Left wall of a rice machine's housing; wiped daily, steam and vinegar; 300 a year. Positions (y, z) in mm from turntable axis and bench.

- Floor plate's edge at x -80.5; handle swings outside x -86.
- Base: nose meets the panel's foot at y 19, z 23, leaning 3° to y 18.1 at z 5; deck, top z 23, runs inside the panel to y 86.4.
- Roller plates' edges at x -73, z 90 to 246; they come out forward.
- Covers meet it at y 28 and 249. Top: arc of radius 520, crest (137, 350), flush with a 3 mm lid.
- Hopper lip: underside z 329.4, y 40 to 118, reaching x -77.5, notched 9.6 wide at y 88.
- Front cover's hooks: 4.3 slots at (37, 150), (37, 295), x -75.6; 20 N each.
- Sealed splash roof, 1.5 thick: 45° from (81, 238) to (157, 315), then 3° upward.
- Frame wall's edge: x -75, y 87.
- Handle sleeve, 10 across, at (132, 243), bears on the frame; 18 mm spring around it.
- 3.5 mm screws at x -75: upward at y 40, 160, 228 through the floor plate, top z 6.2; forward at z 45, 290 through the rear ties, front y 248.
- Rocker 13 x 19.2 (200, 85), gripping 2 mm; M8 socket (200, 52); 16 mm buttons (116, 100), (146, 100).
- Cover switches' sensing ends at (31, 258), (62, 326), (248, 200); their 2.9 mm screws at (37.3, 248) and (53.3, 248), (52, 319.7) and (52, 303.7), (241.7, 210) and (225.7, 210).

So many ledges, pegs and bosses on one face call for moulding. ABS stands vinegar and gives a clean outside.

The wall is 4 thick. Most ribs are 2.4, or 60% of it, which limits sink marks outside. Walls lean by 1° and ribs by 0.5°, and nearly everything draws inward. Only the screw lugs need cores from below and behind. The lid's ledge and the splash roof's groove lean by 0.5° too, though they are only 3 deep: upright flanks would drag in the mould. The groove, 1.9 wide at its floor, so opens to 1.95 at its mouth.

A ledge under the arc carries the lid. The hopper rests on a rib with a pointed key, 9 wide at its foot and 9 high, which draws the notch into place. The splash roof lies in a 3 deep groove. A rib stands in front of the frame wall's edge.

The cover hangs on 4 mm pegs, each propped by a rib almost up to the hook. The pivot hole is 10.3, so the sleeve passes freely to the frame; a shallow seat outside takes the spring.

Behind rocker and socket the wall thins to 2. Six bosses carry the cover switches.

The model, in build123d:

```python
"""Left panel."""

import math
from functools import cache
from build123d import *

HALF_W = 85
HEIGHT = 350
FOOT_H = 5
SEAM_Y = 28  # front cover to side panels
BACK_SEAM_Y = 249
BACK_Y = 260
ROOF_R, ROOF_Y = 520, 137  # the top is one arc, highest at ROOF_Y
SEAM_GAP = 0.2
FRAME_GAP = 0.6  # mouldings to the bulkhead, which is the frame wall
PANEL_T = 4
INNER_X = HALF_W - PANEL_T
RIB, ROOT_R = 2.4, 0.6
DRAFT, RIB_DRAFT, SHUT_DRAFT = 1, 0.5, 3  # walls lean to leave their moulds
LID_T, LEDGE_H = 3, 3
TOE_Y = 19
DECK_Z = 23
BOSS_D = 7.6
PILOT_D = 2.8
LUG_X, LUG_YS, LUG_H = 75, (40, 160, 228), 13
HOOK_X, HOOK_Y, HOOK_ZS = 75.6, 37, (150, 295)
HOOK_T = 2.8
PEG_D = 4
TIE_ZS = (45, 290)
PIVOT_Y, PIVOT_Z = 132, 243
PIVOT_HOLE = 10.3
WAVE_SEAT_D = 18.6
WAVE_SEAT = 1.6
BACK_PLATE_Y = 79
BACK_PLATE_T = 8
PLATE_X = 73
HOPPER_T = 0.6
HOPPER_Z = 237
HOPPER_TOP = 330
HOPPER_LIP_YS = (40, 118)
CHUTE_Y = BACK_PLATE_Y - 1
CHUTE_ANGLE = 45
HOPPER_KEY_Y, HOPPER_KEY_X, REST_X = 88, 74, 71
KEY_W = 9
KEY_H = 9
KEY_TIP = 1.2
KEY_FOOT = 1.5
GUARD_T, GUARD_R, GUARD_GAP, GUARD_START, GUARD_Z = 1.5, 12, 1, 3, 315  # the bay guard is the splash roof over the drive, under the hopper
GUARD_FALL = 3
GROOVE_RIB, GROOVE_END_Y = 2, BACK_SEAM_Y - 2
SHEET = 1.2
FLOOR_Z, TIE_Y = FOOT_H + SHEET, BACK_SEAM_Y + SEAM_GAP - SHEET
BULKHEAD_Y = BACK_PLATE_Y + BACK_PLATE_T
BULKHEAD_X = 75


def toward(centre, distance, angle):
    """The point at that distance and angle from centre."""
    return centre[0] + distance * math.cos(math.radians(angle)), centre[1] + distance * math.sin(math.radians(angle))


SWITCH_AT, SWITCH_HOLE, JACK_AT, JACK_HOLE = (200, 85), (13, 19.2), (200, 52), 8.2  # y, z on the left panel
BUTTONS_AT = [(116, 100), (146, 100)]
BUTTON_D = 16
INLET_W, INLET_ZS, INLET_T = 24, (40, 99), 2  # the wall is thinner where the rocker snaps in
REED, REED_BOLTS, REED_BOLT_LINE = (28.6, 19, 6.4), 16, 10
REED_BOSS_H = 6
REED_PILOT = 2.3
COVER_REED, LID_REED, BACK_REED = ((31, 258), 0), ((62, 326), -90), ((248, 200), 180)
REEDS = (COVER_REED, LID_REED, BACK_REED)
REED_HOLES = [(REED[0] / 2 + s * REED_BOLTS / 2, -REED_BOLT_LINE) for s in (-1, 1)]
REED_SCREWS = [toward(toward(at, along, angle), across, angle + 90) for at, angle in REEDS for along, across in REED_HOLES]


def roof(y, below=0):
    """Height of the top arc at y, or of an arc that far inside it."""
    return HEIGHT - ROOF_R + math.sqrt((ROOF_R - below) ** 2 - (y - ROOF_Y) ** 2)


def tan(angle):
    return math.tan(math.radians(angle))


def rounded(corners):
    """A polygon of (x, y) or (x, y, radius) corners."""
    with BuildSketch() as outline:
        with BuildLine():
            Polyline([c[:2] for c in corners], close=True)
        make_face()
        for x, y, radius in (c for c in corners if len(c) == 3):
            fillet(outline.vertices().sort_by_distance((x, y, 0))[0], radius)
    face = outline.sketch.face()
    return Sketch([face if face.normal_at().Z > 0 else -face])


def both_sides(half):
    """The corners of a symmetric outline from those of its right half."""
    return half + [(-c[0], *c[1:]) for c in reversed(half)]


def roof_band(y0, y1, top, bottom):
    """A strip between two arcs under the top, in (y, z)."""
    with BuildSketch() as band:
        with Locations((ROOF_Y, HEIGHT - ROOF_R)):
            Circle(ROOF_R - top)
            Circle(ROOF_R - bottom, mode=Mode.SUBTRACT)
        with Locations(((y0 + y1) / 2, HEIGHT)):
            Rectangle(y1 - y0, 100, mode=Mode.INTERSECT)
    return band.sketch


def facing_back(y):
    """A sketch plane at y whose x and y are the product's x and z; it extrudes to the front."""
    return Plane.XZ.offset(-y)


def roots(part, plane, inside):
    """The edges round the ribs and bosses that stand on a part's face in that plane, at the places for which inside holds."""
    faces = [f for f in part.faces().filter_by(plane) if abs(plane.to_local_coords(f.center()).Z) < 0.001]
    return [edge for face in faces for wire in face.inner_wires() if inside(wire.bounding_box().center()) for edge in wire.edges()]


def toe_y(z):
    """The seam between nose and side panel leans by the draft of the base's shut-off."""
    return TOE_Y - (DECK_Z - z) * tan(SHUT_DRAFT)


def panel_outline():
    toe_r = SEAM_Y - TOE_Y
    with BuildSketch() as outline:
        with BuildLine():
            Polyline((TOE_Y, DECK_Z), (toe_y(FOOT_H), FOOT_H), (BACK_SEAM_Y, FOOT_H), (BACK_SEAM_Y, roof(BACK_SEAM_Y)))
            ThreePointArc((BACK_SEAM_Y, roof(BACK_SEAM_Y)), (ROOF_Y, HEIGHT), (SEAM_Y, roof(SEAM_Y)))
            Line((SEAM_Y, roof(SEAM_Y)), (SEAM_Y, DECK_Z + toe_r))
            RadiusArc((SEAM_Y, DECK_Z + toe_r), (TOE_Y, DECK_Z), toe_r)
        make_face()
    return outline.sketch


FOOT_LUGS, TIE_LUGS = (Plane.XY.offset(FLOOR_Z - 1), LUG_YS), (facing_back(TIE_Y + 1), TIE_ZS)


def lug_cores(mouth, places):
    """The screw holes and core-outs of a row of lugs on the right panel."""
    with BuildPart() as cores:
        with BuildSketch(mouth):
            with Locations([(LUG_X, v) for v in places]):
                Circle(PILOT_D / 2 + 0.05)
            with Locations([(INNER_X - 1.5, v) for v in places]):
                Rectangle(2.8, 3.6)
        extrude(amount=LUG_H + 2, taper=RIB_DRAFT)
    return cores.part


@cache
def make_right_panel():
    inner = Plane.YZ.offset(INNER_X)
    with BuildPart() as panel:
        extrude(inner * panel_outline(), amount=PANEL_T, dir=(1, 0, 0), taper=DRAFT)
        # Ledge for the lid
        extrude(inner * roof_band(SEAM_Y + 3, BACK_SEAM_Y - 3, LID_T, LID_T + RIB), amount=LEDGE_H, dir=(-1, 0, 0), taper=RIB_DRAFT)
        # Rest for the hopper, with a hollow pointed key that sets it fore and aft
        rest_z = HOPPER_TOP - HOPPER_T
        with BuildSketch(inner):
            with Locations((sum(HOPPER_LIP_YS) / 2, rest_z - RIB / 2)):
                Rectangle(HOPPER_LIP_YS[1] - HOPPER_LIP_YS[0], RIB)
        extrude(amount=REST_X - INNER_X, taper=RIB_DRAFT)
        with BuildSketch(inner):
            with Locations((HOPPER_KEY_Y, rest_z)):
                add(rounded(both_sides([(KEY_W / 2, -1), (KEY_W / 2, KEY_FOOT), (KEY_TIP / 2, KEY_H)])))
                add(rounded(both_sides([(KEY_W / 2 - 2, -1), (KEY_W / 2 - 2, KEY_FOOT - 0.5), (KEY_TIP / 2, KEY_H / 2)])), mode=Mode.SUBTRACT)
        extrude(amount=HOPPER_KEY_X - INNER_X, taper=RIB_DRAFT)
        # Splash rib in front of the bulkhead's edge
        front, back = BULKHEAD_Y - FRAME_GAP - RIB, BULKHEAD_Y - FRAME_GAP
        splash_rib = rounded([(front, DECK_Z + 0.5), (back, DECK_Z + 0.5), under_guard(back, 2 * SEAM_GAP), under_guard(front, 2 * SEAM_GAP)])
        extrude(inner * splash_rib, amount=INNER_X - PLATE_X - 0.8, dir=(-1, 0, 0), taper=RIB_DRAFT)
        # Groove for the bay guard, wider at its mouth
        extrude(inner * guard_band(SEAM_GAP + GROOVE_RIB, GROOVE_END_Y), amount=LEDGE_H, dir=(-1, 0, 0), taper=RIB_DRAFT)
        extrude(inner * guard_band(SEAM_GAP, BACK_Y), amount=LEDGE_H, dir=(-1, 0, 0), taper=-RIB_DRAFT, mode=Mode.SUBTRACT)
        # Pegs for the front cover's hooks
        with BuildSketch(inner):
            with Locations([(HOOK_Y, z) for z in HOOK_ZS]):
                Circle(PEG_D / 2)
        extrude(amount=PLATE_X + 0.8 - INNER_X, taper=RIB_DRAFT)
        with BuildSketch(inner):
            with Locations([(HOOK_Y, z) for z in HOOK_ZS]):
                Rectangle(10, RIB)
        extrude(amount=HOOK_X + HOOK_T / 2 - INNER_X, taper=RIB_DRAFT)
        # Pivot boss, and the seat of the handle's spring
        with BuildSketch(inner):
            with Locations((PIVOT_Y, PIVOT_Z)):
                Circle(PIVOT_HOLE / 2 + RIB)
        extrude(amount=BULKHEAD_X - INNER_X, taper=DRAFT)
        for d, end in ((WAVE_SEAT_D, HALF_W), (PIVOT_HOLE, BULKHEAD_X)):
            with BuildSketch(Plane.YZ.offset(HALF_W - WAVE_SEAT)):
                with Locations((PIVOT_Y, PIVOT_Z)):
                    Circle(d / 2)
            extrude(amount=end - HALF_W + WAVE_SEAT, taper=-RIB_DRAFT, mode=Mode.SUBTRACT)
        # Lugs for the screws of the floor plate and the rear ties
        with BuildSketch(inner):
            with Locations([(y, FLOOR_Z + LUG_H / 2) for y in LUG_YS]):
                Rectangle(BOSS_D, LUG_H)
            with Locations([(TIE_Y - LUG_H / 2, z) for z in TIE_ZS]):
                Rectangle(LUG_H, BOSS_D)
        extrude(amount=LUG_X - BOSS_D / 2 - INNER_X, taper=RIB_DRAFT)
        fillet(roots(panel.part, inner, lambda at: at.Z < HOPPER_TOP + 5), ROOT_R)
        add([lug_cores(*FOOT_LUGS), lug_cores(*TIE_LUGS)], mode=Mode.SUBTRACT)
    return panel.part


def inlet_recess():
    """The hollow behind switch and socket."""
    with BuildPart() as recess:
        with BuildSketch(Plane.YZ.offset(INLET_T - HALF_W)):
            with Locations((SWITCH_AT[0], sum(INLET_ZS) / 2)):
                RectangleRounded(INLET_W, INLET_ZS[1] - INLET_ZS[0], 4)
        extrude(amount=PANEL_T - INLET_T, taper=-60)
    return recess.part


@cache
def make_left_panel():
    inner = Plane.YZ.offset(-INNER_X)
    with BuildPart() as panel:
        add(mirror(make_right_panel(), Plane.YZ, mode=Mode.PRIVATE))
        # Cut-outs for a 13 x 19.2 rocker switch and an M8 barrel socket
        add(inlet_recess(), mode=Mode.SUBTRACT)
        with BuildSketch(inner.offset(INLET_T - PANEL_T)):
            with Locations(SWITCH_AT):
                Rectangle(*SWITCH_HOLE)
            with Locations(JACK_AT):
                Circle(JACK_HOLE / 2)
        extrude(amount=-INLET_T, taper=-DRAFT, mode=Mode.SUBTRACT)
        # Holes for two 16 mm push buttons
        with BuildSketch(inner):
            with Locations(BUTTONS_AT):
                Circle(BUTTON_D / 2 + 0.1)
        extrude(amount=-PANEL_T, taper=-DRAFT, mode=Mode.SUBTRACT)
        # Bosses for the three guard switches
        with BuildSketch(inner):
            with Locations(REED_SCREWS):
                Circle(BOSS_D / 2)
        extrude(amount=REED_BOSS_H, taper=DRAFT)
        fillet(roots(panel.part, inner, lambda at: any(math.dist((at.Y, at.Z), boss) < 1 for boss in REED_SCREWS)), ROOT_R)
        with BuildSketch(inner.offset(REED_BOSS_H)):
            with Locations(REED_SCREWS):
                Circle(REED_PILOT / 2 + 0.05)
        extrude(amount=-REED_BOSS_H - 1.2, taper=RIB_DRAFT, mode=Mode.SUBTRACT)
    return panel.part


def on_chute(along, above):
    """(y, z) of a point that lies so far up the hopper's slope and so far above its underside."""
    return toward(toward((CHUTE_Y, HOPPER_Z), along, CHUTE_ANGLE), above, CHUTE_ANGLE + 90)


def up_to(z, above):
    """How far up the hopper's slope a line that far above its underside reaches z."""
    return (z - on_chute(0, above)[1]) / math.sin(math.radians(CHUTE_ANGLE))


def under_guard(y, below=0):
    """(y, z) of the point at y that lies so far below the underside of the bay guard's slope."""
    foot = on_chute(0, -GUARD_GAP - GUARD_T - below)
    return y, foot[1] + (y - foot[0]) * tan(CHUTE_ANGLE)


GUARD_BEND = CHUTE_ANGLE - GUARD_FALL
GUARD_KNEE_UP = up_to(GUARD_Z, -GUARD_GAP)


def guard_line(above, start, end_y):
    """Foot, knee and rear end in (y, z) of a line that runs so far above the bay guard's top."""
    y, z = on_chute(GUARD_KNEE_UP + above * tan(GUARD_BEND / 2), above - GUARD_GAP)
    return [on_chute(start, above - GUARD_GAP), (y, z, GUARD_R + GUARD_T + above), (end_y, z + (end_y - y) * tan(GUARD_FALL))]


def guard_band(grow, end_y):
    """The bay guard's slope and roof in (y, z), grown all round."""
    return rounded(guard_line(grow, GUARD_START - grow, end_y) + guard_line(-GUARD_T - grow, GUARD_START - grow, end_y)[::-1])


result = make_left_panel()
```
